- One sixth of the inward-toothed ring that rolls thin work carriers round a lapping machine.
- Datum: the machine's axis, and the ledge on which the ring lies.
- Ledge: 1180 mm inside diameter, in a recess 1250 mm across and 30 mm deep. M8 threads on a 1210 mm circle, every 15°, the first 7.5° from each joint.
- Carriers: spring steel 0.5 mm thick, 212 teeth, module 2, 20°, their centres 370 mm from the axis. They touch the ring 16 mm above the ledge, or as low as 6 mm when the ring is raised.
- Load: about 310 N at each of five carriers.
- Carriers are slid across the top, so it must be smooth.
- Constantly wet with alumina slurry.
- Six per machine, 240 a year.

A carrier's edge only 0.5 mm thick presses on each tooth, in abrasive water. That calls for a hard, stainless steel: 420, hardened through.

The full ring has 582 teeth, so each segment has 97. Hardening would warp a finished piece. It is therefore plasma-cut with stock all round, drilled and hardened, and only then ground on both faces to 30 mm, which makes the top flat and smooth, and wire-cut to teeth and outline. The counterbores are drilled deeper by what is ground off the top. A sixth is 625 mm long, easier to harden and cut than a ring of 1250 mm, and a worn one can be changed alone.

The joints run through the middle of a tooth gap, so no tooth is split; 0.05 mm off each end keeps neighbours from jamming. The segment fills the recess's 30 mm, and raising the ring brings fresh tooth height to the carriers. Four M8 screws sit in 9 mm deep counterbores, 1 mm below the top. Their corners have a 0.5 mm radius against hardening cracks.

CAD program (CadQuery, mm):

```python
"""Ring segment."""

from math import acos, cos, degrees, pi, radians, sin, tan
import cadquery as cq


def polar(r, angle):
    return r * cos(radians(angle)), r * sin(radians(angle))


CLEARANCE = {8: 9}
CAP_HEAD = {8: (13, 6)}  # across, key
BACKLASH = 0.15  # off each gear's tooth
HARD_CORNER = 0.5
ANNULUS_M, ANNULUS_Z = 2, 582  # module, teeth
TEETH_SUNK, SEGMENT_T, SEGMENT_D, SEGMENTS = 9, 30, 1250, 6
SCREW_D, SCREW_PCD, SCREWS_EACH = 8, 1210, 4


def teeth(m, z, count):
    """The room inside a ring gear with involute teeth of 20 degrees: a sector with count tooth gaps, the middle of the first on +x."""
    r, slope = m * z / 2, tan(radians(20))
    base, thick = r * cos(radians(20)), pi * r / z + BACKLASH
    root, tip = r - m, r + 1.25 * m

    def flank(k, radius, side):
        pressure = acos(base / radius)
        half = thick / 2 / r + slope - radians(20) - tan(pressure) + pressure
        return polar(radius, 360 * k / z + side * degrees(half))

    sketch = cq.Workplane("XY").moveTo(0, 0)
    for k in range(count):
        sketch = (
            sketch.lineTo(*flank(k, root, -1))
            .threePointArc(flank(k, r, -1), flank(k, tip, -1))
            .lineTo(*flank(k, tip, 1))
            .threePointArc(flank(k, r, 1), flank(k, root, 1))
        )
    return sketch.lineTo(*flank(count, root, -1)).close()


span = 360 / SEGMENTS
pitch = span / SCREWS_EACH

segment = (
    cq.Workplane("XZ")
    .moveTo(SEGMENT_D / 2 - 50, 0)
    .lineTo(SEGMENT_D / 2, 0)
    .lineTo(SEGMENT_D / 2, SEGMENT_T)
    .lineTo(SEGMENT_D / 2 - 50, SEGMENT_T)
    .close()
    .revolve(span, (0, 0, 0), (0, 1, 0))
)
segment = segment.cut(teeth(ANNULUS_M, ANNULUS_Z, ANNULUS_Z // SEGMENTS + 1).extrude(SEGMENT_T))

gap = cq.Workplane("XY").box(SEGMENT_D, 2 * 0.05, SEGMENT_T, centered=(False, True, False))
segment = segment.cut(gap).cut(gap.rotate((0, 0, 0), (0, 0, 1), span))

holes = (
    cq.Workplane("XY")
    .polarArray(SCREW_PCD / 2, pitch / 2, pitch, SCREWS_EACH, fill=False)
    .circle(CLEARANCE[SCREW_D] / 2)
    .extrude(SEGMENT_T)
)
counterbores = (
    cq.Workplane("XY", origin=(0, 0, SEGMENT_T - TEETH_SUNK))
    .polarArray(SCREW_PCD / 2, pitch / 2, pitch, SCREWS_EACH, fill=False)
    .circle((CAP_HEAD[SCREW_D][0] + 2) / 2)
    .extrude(TEETH_SUNK)
    .faces("<Z")
    .edges()
    .fillet(HARD_CORNER)
)

result = segment.cut(holes).cut(counterbores)
```
